This is the box at the top of the rover's mast. It joins the camera, its tilt joint, a radiator and a cable socket, and leads the camera's 1 W to the radiator. Two a year.

Datum: the tilt axis, which runs left to right, at mid-width; y forward, z up.
- Front and back: plates 58 high and at least 58 wide, each with M3 screws at (±23.5, ±23.5). The back plate seats at y −21. The camera hangs 18 deep behind the front plate, 35 square.
- Left, at x −29: the joint's sleeve, 35 across, reaches 30.5 in, and its cap 9 more. Four M3 screws at (±15.5, ±15.5) hold it. A 3 × 2 magnet sits flush at y 20.5, z −20.5.
- Top, at z 29: a radiator disc with M3 screws at x ±15, y −10 and 24.
- Right, at x 29: a socket body, 6.9 wide and 14 high, centred at y 10, with M2 screws 18.16 apart above and below.

The head weighs about 0.5 kg and sees 20 g.

The sleeve and the camera settle the length. The sleeve reaches 17.5 ahead of the axis and the camera needs 18 more, so the front face stands at 37. That leaves 1.5 between them, and the box is 58 long as well as 58 square.

It is a square tube open at both ends, milled from 6061, which conducts heat well from the front plate to the top. With both ends open, the room is cut right through, the camera goes in from the front, and the joint's cap can be reached from the back.

The walls are 4 thick. That gives the side screws eight turns of M3 thread without inserts, and lets the magnet sit in a 2 deep pocket. Round bosses of 4 radius fill the corners for the end plates' threads, 7 deep, and 4.5 fillets blend them in.

At 20 g the head pulls with 0.5 × 9.81 × 20 = 98 N, about 25 N for each corner screw of the back plate. The walls are thick for their threads, not for strength.

CAD program (OpenSCAD, mm):

```openscad
// Head housing.

$fn = 96;
eps = 0.01;

MAGNET = [3, 2];
PLATE_W = 58;
PLATE_SCREW = 23.5;
HEAD_BACK = -21;
HEAD_FRONT = 37;
RADIATOR_SCREWS = [for (x = [-15, 15], y = [-10, 24]) [x, y]];
MICRO_D_SCREWS = [[0, -9.08], [0, 9.08]];
PLUG_AT = [10, 0];
SLEEVE_D = 35;
SLEEVE_SCREW = 15.5;
HOME_R = 29;
TILT_MAGNET = -45;
PITCH = [[2, 0.4], [2.5, 0.45], [3, 0.5], [4, 0.7], [5, 0.8]];

half = PLATE_W / 2;
inner = PLATE_W / 2 - 4;

function polar(r, angle) = [r * cos(angle), r * sin(angle)];

function corners(x) = [for (j = [-1, 1], i = [-1, 1]) [i * x, j * x]];

function around(centre, spots) = [for (p = spots) centre + p];

module top(z) {
    translate([0, 0, z]) children();
}

// A face that looks along x: across it runs y (against y if it looks left), upward z.
module facing_x(x, way = 1) {
    translate([x, 0, 0]) rotate([90, 0, 90 * way]) children();
}

// A face that looks along y: across it runs x (against x if it looks forward), upward z.
module facing_y(y, way = 1) {
    translate([0, y, 0]) rotate([90, 0, 90 + 90 * way]) children();
}

module holes(spots, d, depth, lead_in = 0) {
    for (p = spots) translate(p) {
        translate([0, 0, -depth]) cylinder(d = d, h = depth + eps);
        if (lead_in > 0)
            translate([0, 0, -lead_in])
                cylinder(r1 = d / 2, r2 = d / 2 + lead_in + eps, h = lead_in + eps);
    }
}

// Blind threads, with the tap drill three pitches deeper.
module tapped(spots, m, depth) {
    pitch = lookup(m, PITCH);
    holes(spots, m, depth);
    holes(spots, m - pitch, depth + 3 * pitch);
}

// Rectangular cuts with corners of radius r, each [x0, x1, y0, y1]; here the socket's opening.
module pockets(cells, depth, r) {
    for (c = cells)
        translate([0, 0, -depth])
            linear_extrude(depth + eps)
                translate([c[0] + r, c[2] + r])
                    offset(r = r)
                        square([c[1] - c[0] - 2 * r, c[3] - c[2] - 2 * r]);
}

module room() {
    offset(r = 4.5) offset(delta = -4.5)
        difference() {
            square(2 * inner, center = true);
            for (p = corners(PLATE_SCREW)) translate(p) circle(4);
        }
}

module section() {
    difference() {
        offset(r = 3) square(PLATE_W - 2 * 3, center = true);
        room();
    }
}

module housing() {
    difference() {
        facing_y(HEAD_BACK) linear_extrude(HEAD_FRONT - HEAD_BACK) section();
        facing_y(HEAD_FRONT) tapped(corners(PLATE_SCREW), 3, 7);
        facing_y(HEAD_BACK, -1) tapped(corners(PLATE_SCREW), 3, 7);
        facing_x(-half, -1) {
            holes([[0, 0]], SLEEVE_D + 0.1, 8, lead_in = 0.3);
            holes(corners(SLEEVE_SCREW), 3, 8);
        }
        top(half) holes(RADIATOR_SCREWS, 3, 8);
        facing_x(-half, -1)
            holes([polar(HOME_R, 180 - TILT_MAGNET)], MAGNET[0] + 0.1, MAGNET[1]);
        facing_x(half) {
            pockets([[PLUG_AT[0] - 3.6, PLUG_AT[0] + 3.6, -7.2, 7.2]], 8, 1.6);
            holes(around(PLUG_AT, MICRO_D_SCREWS), 2, 8);
        }
    }
}

housing();
```
